- Closes the near end of a robot's track and carries the belt's idler block and two end buffers.
- Datum: track centre x = 0, beam's underside z = 0.
- Beam end: 112 wide, 41.5 high, M6 threads at (±37.5, 20).
- Idler block, outside: covers x 62 to 102, z 14 to 62; M4 screws come through it at (66, 19) and (98, 19).
- Belt: 20 wide, both runs pass to the block, outer faces 17 above and below (82, 39). They press the block toward the track with up to 800 N.
- Buffers, inside: M4 studs, 10 long, at (±46, 64); 350 N each in a crash.
- A loose gutter, 44 wide, passes through and rests here at z = 13.1; it must lift out upward.
- Room: z from 0 to 110.
- Wet; 40 a year.

Everything lies in one plane, so I use one flat plate, 160 × 72 × 8, laser-cut from 6061. The small holes are drilled afterwards.

The belt pulls the block against the plate, so its two M4 screws mainly locate it. The plate overhangs the beam by 26 mm to the belt's centre: 800 N × 26 mm on a 72 × 8 section gives 27 MPa.

A crash is harder. A buffer sits 44 mm above its M6 screw, where 26.9 mm of width remains beside the gutter's notch: 350 × 44 / (26.9 × 8² / 6) = 54 MPa, still far below yield. Eight millimetres also gives the M4 studs and screws useful thread.

The notch is 45 wide and open at the top, so the gutter drops in. The belt's window is 25 × 38, which leaves 2 mm outside each run.

The model, in CadQuery:

```python
"""Idler plate. The near end plate: the belt passes through it to the idler block, and pulls that against it."""

import cadquery as cq

CLEAR = {2.5: 2.9, 3: 3.4, 4: 4.5, 5: 5.5, 6: 6.6}
BEAM_W, BEAM_Y, BEAM_Z = 112, (-790, 870), (-128, -88)  # up to the rails' seats
BEAM_L = BEAM_Y[1] - BEAM_Y[0]
BEAM_PORT_X = 37.5
RAIL_X = 46
BLOCK_Z = (4, 16)
TABLE_Z = BEAM_Z[1] + BLOCK_Z[1]
END_T = 8
END_TOP = -54
END_BUFFER_Z = -64
GUTTER_W = 44
GUTTER_Z = -106.5
GUTTER_FALL = 0.01
TRAVEL_BELT_X = 82
BELT_R = 17
IDLER_L = 25
TRAVEL_AXIS_Z = TABLE_Z - BELT_R
COLUMN = 40
CORNER_PORTS = [(-16, 16), (16, 16)]
BELT_WAY = 38
LIFT_AXIS_Y = -4


def both(size):
    return -size / 2, size / 2


def across(centre, size):
    return centre - size / 2, centre + size / 2


def pad(x, y, z, radius):
    return (
        cq.Workplane("XY", origin=(sum(x) / 2, sum(y) / 2, z[0]))
        .rect(x[1] - x[0], y[1] - y[0])
        .extrude(z[1] - z[0])
        .edges("|Z")
        .fillet(radius)
    )


BEAM_PORTS = [(x, sum(BEAM_Z) / 2) for x in both(2 * BEAM_PORT_X)]
END_BUFFERS = [(x, END_BUFFER_Z) for x in both(2 * RAIL_X)]
IDLER_BLOCK_SCREWS = [(TRAVEL_BELT_X + x, TRAVEL_AXIS_Z + LIFT_AXIS_Y - y) for x, y in CORNER_PORTS]  # on the idler plate


def end_plate_body(reach, low_side):
    """Drawn flat: y is the height on the track, with the beam's underside at y = -128, and z points away from the beam's end. The gutter lies on the notch's edge, so far from the track's middle."""
    return (
        pad((-BEAM_W / 2, reach), (BEAM_Z[0] + 2, END_TOP), (0, END_T), 4)
        .cut(pad(both(GUTTER_W + 1), (GUTTER_Z + GUTTER_FALL * low_side, 0), (0, END_T), 2))
        .faces(">Z").workplane(origin=(0, 0, END_T))
        .pushPoints(BEAM_PORTS).hole(CLEAR[6])
        .faces(">Z").workplane(origin=(0, 0, END_T))
        .pushPoints(END_BUFFERS).hole(4)
    )


plate = (
    end_plate_body(TRAVEL_BELT_X + COLUMN / 2 + 2, -BEAM_L / 2 - END_T)
    .cut(pad(across(TRAVEL_BELT_X, IDLER_L), across(TRAVEL_AXIS_Z, BELT_WAY), (0, END_T), 2))
    .faces(">Z").workplane(origin=(0, 0, END_T))
    .pushPoints(IDLER_BLOCK_SCREWS).hole(4)
)

result = plate
```
